In a breakaway joint this block turns 30° each way on a 25 mm steel stem and slides 5.5 mm outward as it does so, while it passes water at 100 bar. Datums are the stem's axis and the inner face, which carries an 86 mm ring on four M6 screws at 35 mm radius. The stem's water groove is 15.5 mm wide, centred 21.2 mm from that face at rest. An arm flange meets the outer face with four M8 screws, ±38 mm aside, 20 above and 57 below the axis, and a water port 57 below; a 40 mm spring also presses there with up to 2.7 kN. Two 3 mm leads pass 62 below, ±26 aside. Build 200 a year.

The block is bearing, water passage and bracket at once. Brass runs well on a steel stem, doesn't rust, and this grade, C360, drills cleanly, so it is milled from flat bar.

Sealing sets the thickness. O-ring grooves in the bore, 6 and 31 mm from the inner face, have to straddle the stem's groove at rest and after the 5.5 mm slide. Their inner edges are at 7.65 and 29.35 mm, and the groove moves between 7.95 and 28.95. With metal beyond the outer ring that makes 40 mm.

Water enters the outer face at the port, inside a 21 mm O-ring recess, and meets a drilling that comes up from the lower edge to the bore; an R1/4 taper plug closes it. Pressure on the recess pushes with 10 MPa × 346 mm² = 3.5 kN, and the lower M8 screws stand level with it. The outline is 119 × 94 mm.

The part in CadQuery (millimetres):

```python
"""Beam block: z runs outward along the stem's axis from the inner face at z = 0, and +x is up."""

import math
import cadquery as cq

G14 = (13.157, 1.337)  # ISO 228 pipe thread: major diameter, pitch
PORT_D = 11.8
BEAM_Z = 2262
MANIFOLD_Z = 2205
LEAD_Y = 26
LEAD_DROP = 62
RING_D = 86
BALL_R = 35
STEM_D = 25
BLOCK_T = 40
BLOCK_HALF = 47
BLOCK_DROP = 76
BEAM_BOLTS = [(u, v) for u in (20, -57) for v in (-38, 38)]
CORE = {6: 5, 8: 6.8, G14[0]: PORT_D}  # tap drills
PITCH = {6: 1, 8: 1.25}
BOTH = (1, -1)


def polar(radius, angle):
    return radius * math.cos(math.radians(angle)), radius * math.sin(math.radians(angle))


def drill(places, d, depth):
    """Drilled holes with their drill points, along the normal of the workplane; depth is that of the full diameter."""
    r = d / 2
    tool = (
        cq.Workplane("XZ")
        .polyline([(0, -0.01), (r, -0.01), (r, depth), (0, depth + 0.6 * r)])
        .close()
        .revolve(360, (0, 0, 0), (0, 1, 0))
        .val()
    )
    return places.eachpoint(lambda loc: tool.moved(loc), True)


def tapped(places, size, length, depth=None):
    """Tapped holes: the tap drill's bore, and the thread at its major diameter."""
    core = CORE[size]
    depth = depth or length + 2 * PITCH[size]
    r = core / 2
    tool = (
        cq.Workplane("XZ")
        .polyline([(0, -0.01), (size / 2, -0.01), (size / 2, length), (r, length), (r, depth), (0, depth + 0.6 * r)])
        .close()
        .revolve(360, (0, 0, 0), (0, 1, 0))
        .val()
    )
    return places.eachpoint(lambda loc: tool.moved(loc), True)


ORING_GROOVE = 3.3
ORING_DEPTH = 2

WATER_DROP = BEAM_Z - MANIFOLD_Z
LEAD_SPOTS = [(-LEAD_DROP, s * LEAD_Y) for s in BOTH]
RING_SCREWS = [polar(BALL_R, s * angle) for angle in (116, 142) for s in BOTH]
BLOCK_RINGS = (6, 31)

inner = cq.Workplane("XY")
outer = cq.Workplane("XY", origin=(0, 0, BLOCK_T))
into_outer = cq.Workplane(cq.Plane(origin=(0, 0, BLOCK_T), xDir=(1, 0, 0), normal=(0, 0, -1)))
into_bottom = cq.Workplane("YZ", origin=(-BLOCK_DROP, 0, BLOCK_T / 2))

block = (
    cq.Workplane("XY", origin=((RING_D / 2 - BLOCK_DROP) / 2, 0, 0))
    .box(RING_D / 2 + BLOCK_DROP, 2 * BLOCK_HALF, BLOCK_T, centered=(True, True, False))
    .edges("|Z")
    .fillet(20)
)

# the stem's bore
block = (
    block.copyWorkplane(outer)
    .hole(STEM_D)
    .edges(cq.selectors.RadiusNthSelector(0))
    .chamfer(1)
)
for z in BLOCK_RINGS:
    groove = (
        cq.Workplane("XY", origin=(0, 0, z - ORING_GROOVE / 2))
        .circle(STEM_D / 2 + ORING_DEPTH)
        .extrude(ORING_GROOVE)
    )
    block = block.cut(groove)

block = block.cut(tapped(inner.pushPoints(RING_SCREWS), 6, 12))

# a water port with the recess for its O-ring
block = (
    block.copyWorkplane(outer)
    .pushPoints([(-WATER_DROP, 0)])
    .circle(21 / 2)
    .cutBlind(-ORING_DEPTH)
)
block = block.cut(drill(into_outer.pushPoints([(-WATER_DROP, 0)]), PORT_D, BLOCK_T / 2 + 3))

block = block.cut(tapped(into_outer.pushPoints(BEAM_BOLTS), 8, 16))
block = block.copyWorkplane(outer).pushPoints(LEAD_SPOTS).hole(8)
block = block.cut(tapped(into_bottom.pushPoints([(0, 0)]), G14[0], 12, depth=BLOCK_DROP - 6))

result = block
```
